This is the outer body of a miniature coil sensor on a glove. Depths are measured from the sensor's mouth.

- In front, a plastic bush closes it: a 1.57 mm spigot behind a 2.0 mm collar that ends at 0.4 mm.
- The wrapped coil inside is 1.3 mm across and ends at 34.5 mm. Resin fills the space round it.
- A lead with a soft 1.2 mm jacket begins at 34.7 mm and leaves to the rear. It bends to a 4 mm radius soon after, and tugs must not reach its solder joints.
- Outside, a plastic holder with a 2.05 mm bore covers the first 28 mm. Screw points press on the body at 8.5 and 19.5 mm.
- The coil works at about 200 kHz; the body must be barely magnetic and load it little.
- Sweat reaches it daily.
- Needed: 500 a year.

Screw points, sweat and a coil inside point to thin, hard, barely magnetic metal. Hypodermic tube in hard-drawn stainless 316L comes in the right section: 2.0 mm outside, 1.6 mm inside. It is a closed turn round the coil, but its 0.2 mm wall has about 26 times the resistivity of aluminium, so it loads the coil little. The more common 304 won't do: hard drawing makes it noticeably magnetic, which the coil doesn't allow. 316L stays barely magnetic when it is just as hard, and stands sweat better.

The bore leaves 0.03 mm on the spigot's diameter for adhesive, and 0.15 mm round the wrapped coil for resin.

One tube does the whole job, 36.6 mm long from the bush's collar onto the lead. It is cut to length, and its tail is crimped once the resin is in. Behind 34.5 mm it narrows to a neck with a 1.1 mm bore, which squeezes the 1.2 mm jacket by 0.1 mm and takes the tugs. Over the last 0.5 mm the bore opens to 1.4 mm. This bell keeps the cut edge off the jacket where the lead starts to bend.

The part in build123d (millimetres):

```python
"""Sheath. As crimped: the neck grips the lead's jacket, and the bell mouth keeps the steel's edge off it."""

from build123d import *

BLOCK_LONG = 28
SHEATH_D, SHEATH_BORE, SHEATH = 2, 1.6, (0.4, BLOCK_LONG + 9)  # one tube of hard-drawn 316L (304 would turn magnetic), through the block and on behind it as the tail
NECK_FROM, NECK_D, NECK_BORE, NECK_TAPER, BELL = BLOCK_LONG + 6.5, 1.55, 1.1, 0.5, 0.3  # the tail is crimped on the lead's jacket and ends in a bell mouth


def turned(*outline):
    """A round piece from its half section, as (diameter, z)."""
    with BuildPart() as piece:
        with BuildSketch(Plane.XZ):
            Polygon(*[(d / 2, z) for d, z in outline], align=None)
        revolve(axis=Axis.Z)
    return piece.part


start, end = SHEATH
neck = (NECK_FROM + NECK_TAPER, end - NECK_TAPER)
wall = lambda body, waist: [(body, start), (body, NECK_FROM), *((waist, z) for z in neck), (waist + BELL, end)]

result = turned(*wall(SHEATH_D, NECK_D), *wall(SHEATH_BORE, NECK_BORE)[::-1])
```
